An air ram in a screwdriving head lifts and lowers a driver of about 1.5 kg, and this rod joins the two so that the driver can give way upward by up to 16 mm against a spring. Measured up from the underside of the driver's shelf, the aluminium shelf is 8 mm thick with a 5 mm reamed hole, chamfered to 5.8 mm at its top, the ram's M6 rod ends at 80 mm, and a round M6 coupling nut reaches from 65 to 91 mm. The spring, 8.4 mm outside and 6.6 mm inside, fills the space from shelf to nut. The ram can push with 121 N and pull with 104 N; one rod goes into each of 200 machines a year.

All its features are round and on one axis, so the rod is turned from bright 304 bar, which needs no coating that would spoil the sliding fit.

The top is 6 mm, threaded M6 for the coupling nut, and meets the ram's rod end to end at 80 mm. It also guides the spring with 0.3 mm of room all round.

Below 24 mm the rod steps down to 4.94 mm, which slides in the shelf's 5 mm hole. That length is the shelf's 8 mm plus the 16 mm of give, so the shoulder ends the cushion's travel. Outside the hole's chamfer it meets a ring only 0.1 mm wide, 1.9 mm², but even the full 121 N gives 65 MPa there, which the aluminium bears.

The lower end is M4, 9 mm long. A nut and a heavy washer there lift the shelf, and because they tighten against the step, the shelf stays free to slide. The thread's relief is the weakest place: 3 mm across, 7.1 mm². The pull of 104 N alone gives 15 MPa there, but tightening the nut loads it more. With 0.5 N m beyond the nut's own drag it clamps with about 625 N, six times the pull, and gives 88 MPa. About half of the 0.5 N m and all of the drag also twist the relief: with 0.4 N m of drag that is some 0.65 N m, or 123 MPa of shear, and together they count as about 230 MPa, which bright 304 bears. A nut that drags more than 0.4 N m is changed for another. The 2 N m usual for a stainless M4 would give 350 MPa and twist besides, and may stretch the relief, so 0.5 N m is the limit. The rod is round, so two nuts jammed on its M6 end hold it meanwhile, before the spring goes on.

CAD program (FreeCAD, mm):

```python
"""Push rod. Lifts the driver by its nut and presses it down through the spring."""

import FreeCAD as App
import Part
from FreeCAD import Vector

CUSHION = 16
SHELF_T = 8


def turned(profile):
    """The solid that a profile (radius, z) sweeps about z."""
    points = [Vector(r, 0, z) for r, z in profile]
    face = Part.Face(Part.makePolygon(points + points[:1]))
    return face.revolve(Vector(0, 0, 0), Vector(0, 0, 1), 360)


ROD_L = 80
ROD_THREAD = 9
ROD_RELIEF = 1.5
ROD_PROFILE = [(1.5, -ROD_THREAD), (2, 0.5 - ROD_THREAD), (2, -ROD_RELIEF), (1.5, -ROD_RELIEF), (1.5, 0), (2.47, 0), (2.47, SHELF_T + CUSHION), (3, SHELF_T + CUSHION), (3, ROD_L - 0.6), (2.4, ROD_L)]

rod = turned([(0, -ROD_THREAD), *ROD_PROFILE, (0, ROD_L)])

result = rod
Part.show(result)
```
